Liquid spilled on a mixer runs into the opening round its moving neck. Design the seal that catches 5 ml there and keeps it off the electrics below.

Zero is the motor's axis at the lower edge of a round rim that hangs from the cover. The rim is 48 mm outside with a 1.8 mm wall, and at least 4.5 mm of its outside is free. The neck has a 26.5 mm land from z -2 to 2, with a 28 mm ledge below it. The neck's centre circles 1.5 mm off the axis at up to 3,200 rpm without spinning, and drops 2.5 mm when pressed. That drop may cost the user 1 N at most.

An arm on the neck passes below, its top at z -10.5, and drops with it. Other parts begin 30 mm from the axis. The liquid may be water or 70% ethanol. 10,000 a year.

The seal must follow a fast orbit and still hold liquid, so it is a soft fold hanging between two cuffs. EPDM stands water and ethanol; it is pressed in a shut mould at about 40 Shore A.

The fold is 1 mm thick and hangs to z -7.5, 3 mm above the arm. Its trough runs between 16 and 24 mm radius. Up to the rim's edge that is 1,005 mm² × 6.5 mm, or about 6 ml after the round corners. The orbit and the drop mainly bend the fold. I estimate 0.7 N for the full drop, still to be tested.

The outer cuff fits the 48 mm rim, and is 1.8 mm thick and 4 mm high to take a tie. The inner cuff has a 25.3 mm bore, so it grips the land by 0.6 mm a side and sits on the ledge. Both cuffs are moulded on one axis, though the neck always holds the inner one 1.5 mm to one side. Moulded off centre, as it sits, the fold would be pushed up to 3 mm from its free shape on every turn, instead of 1.5 mm.

CAD program (CadQuery, mm):

```python
"""Boot. Shuts the roof's opening against spills; its fold, of 40 Shore A, takes the orbit and the stroke. The origin lies under the fold, on the shaft's axis."""

import math

import cadquery as cq

BOOT_T, BOOT_R, BOOT_Z, CUFF_H = 1, 3, 122, 4  # wall; corners and underside of its fold
RIM_D = 48
RIM_BOTTOM = 129.5
CUFF_T = 1.8
LAND_D, LAND_Z, LAND_GRIP, FOLD_D = 26.5, 127.5, 0.6, 32  # the hub's land that its inner cuff is stretched on

# Both cuffs are on one axis, as moulded; the neck holds the inner one 1.5 off it
outer, inner, bore = RIM_D / 2, FOLD_D / 2, LAND_D / 2 - LAND_GRIP
rim, land, bend = RIM_BOTTOM - BOOT_Z, LAND_Z - BOOT_Z, BOOT_R + BOOT_T
diagonal = math.sqrt(0.5)  # to the middle of a quarter arc, per unit of radius

outer_cuff = (
    cq.Workplane("XZ")
    .moveTo(0, 0)
    .lineTo(outer - BOOT_R, 0)
    .threePointArc(
        (outer - BOOT_R + bend * diagonal, bend - bend * diagonal),
        (outer + BOOT_T, bend),
    )
    .lineTo(outer + BOOT_T, rim - 1)
    .lineTo(outer + CUFF_T, rim)
    .lineTo(outer + CUFF_T, rim + CUFF_H)
    .lineTo(outer, rim + CUFF_H)
    .lineTo(outer, bend)
    .threePointArc(
        (outer - BOOT_R + BOOT_R * diagonal, bend - BOOT_R * diagonal),
        (outer - BOOT_R, BOOT_T),
    )
    .lineTo(0, BOOT_T)
    .close()
    .revolve(360, (0, 0, 0), (0, 1, 0))
)

opening = cq.Workplane("XY").circle(inner + BOOT_R).extrude(BOOT_T)

inner_cuff = (
    cq.Workplane("XZ")
    .moveTo(inner + BOOT_R, BOOT_T)
    .lineTo(inner + BOOT_R, 0)
    .threePointArc(
        (inner + BOOT_R - bend * diagonal, bend - bend * diagonal),
        (inner - BOOT_T, bend),
    )
    .lineTo(inner - BOOT_T, land)
    .lineTo(bore, land)
    .lineTo(bore, land + CUFF_H)
    .lineTo(inner - 1, land + CUFF_H)
    .lineTo(inner, land + 1)
    .lineTo(inner, bend)
    .threePointArc(
        (inner + BOOT_R - BOOT_R * diagonal, bend - BOOT_R * diagonal),
        (inner + BOOT_R, BOOT_T),
    )
    .close()
    .revolve(360, (0, 0, 0), (0, 1, 0))
)

result = outer_cuff.cut(opening).union(inner_cuff)
```
